- Seals one side of a double-acting air piston against its bore, up to 10 bar, at 500 mm/s. Greased, filtered air.
- Datum: the piston's middle plane (z = 0); pressure comes from the +z side.
- It is carried by an aluminium disc with a flange 31.2 mm across, whose outer face is at z = 2.1, and a 27 mm step from there to z = 4.
- No part of the seal may lie between the two discs of the piston, which are clamped together.
- Bore: 32 H8, honed. A separate band centres the piston and takes side load.
- At the end of the stroke a fixed ring, 27 to 32 mm across, stands at z = 5.5. A hard stop brings it about 1 mm closer.
- 10,000 a year, from a two-part mould.

There is no groove to hold a loose ring and no clamping allowed, so the seal is moulded straight onto its primed disc. Nitrile of 75 Shore A stands grease and air, and the bond covers both step and flange.

A heel 0.7 mm thick lies on the flange and stays 0.4 mm off the bore. From it a 0.75 mm lip leans outward to 32.8 mm. The bore squeezes it by 0.4 mm all round, and it is the only rubber that rubs. Behind the lip an open groove lets the air in, which presses the lip harder as pressure rises.

The lip ends at z = 4.1 as moulded and somewhat further out once the bore bends it. About 1.1 mm should then remain to the fixed ring. That is little more than a hard stop uses, so it needs a test.

The mould parts at the lip's end face, so flash never forms on the sealing edge.

CAD program (CadQuery, mm):

```python
"""Piston seal. A lip ring in 75 Shore A, bonded to the disc's step and flange."""

import cadquery as cq

BORE = 32
EDGE_BREAK = 0.3
LEAD_IN = 0.5
DISC_THICKNESS = 4
DISC_EDGE = 0.2  # chamfer
BAND_WIDTH = 2.5
BAND_END_PLAY = 0.1
FLANGE_D, FLANGE_THICKNESS = 31.2, 0.8  # keeps the band in place, and backs the lip
FLANGE_START = (BAND_WIDTH + BAND_END_PLAY) / 2
FLANGE_END = FLANGE_START + FLANGE_THICKNESS
DISC_FACE_D = 27  # the disc's step
RUBBER_SKIN = 0.7  # over the disc's step and flange
PISTON_LIP_THICKNESS, PISTON_LIP_END = 0.7, 4.1  # thickness along the radius; 0.75 square to the lip's flanks
PISTON_SQUEEZE = 0.4  # of the lip, the only rubber that touches the bore: 14% of its section
LIP_R = BORE / 2 + PISTON_SQUEEZE


def turned(points):
    """A solid of revolution about Z from its half section, given as (radius, z)."""
    return cq.Workplane("XZ").polyline(points).close().revolve(360, (0, 0, 0), (0, 1, 0))


step, flange, floor, top = DISC_FACE_D / 2, FLANGE_D / 2, FLANGE_END + RUBBER_SKIN, DISC_THICKNESS - LEAD_IN
seal = turned([(step, FLANGE_END), (flange, FLANGE_END), (flange, floor - EDGE_BREAK),  # heel
               (LIP_R, PISTON_LIP_END - EDGE_BREAK), (LIP_R - EDGE_BREAK, PISTON_LIP_END), (LIP_R - PISTON_LIP_THICKNESS, PISTON_LIP_END),  # lip
               (flange - PISTON_LIP_THICKNESS, floor), (step + RUBBER_SKIN + DISC_EDGE, floor),  # the pressure gets in here
               (step + RUBBER_SKIN, top), (step, top)])

result = seal
```
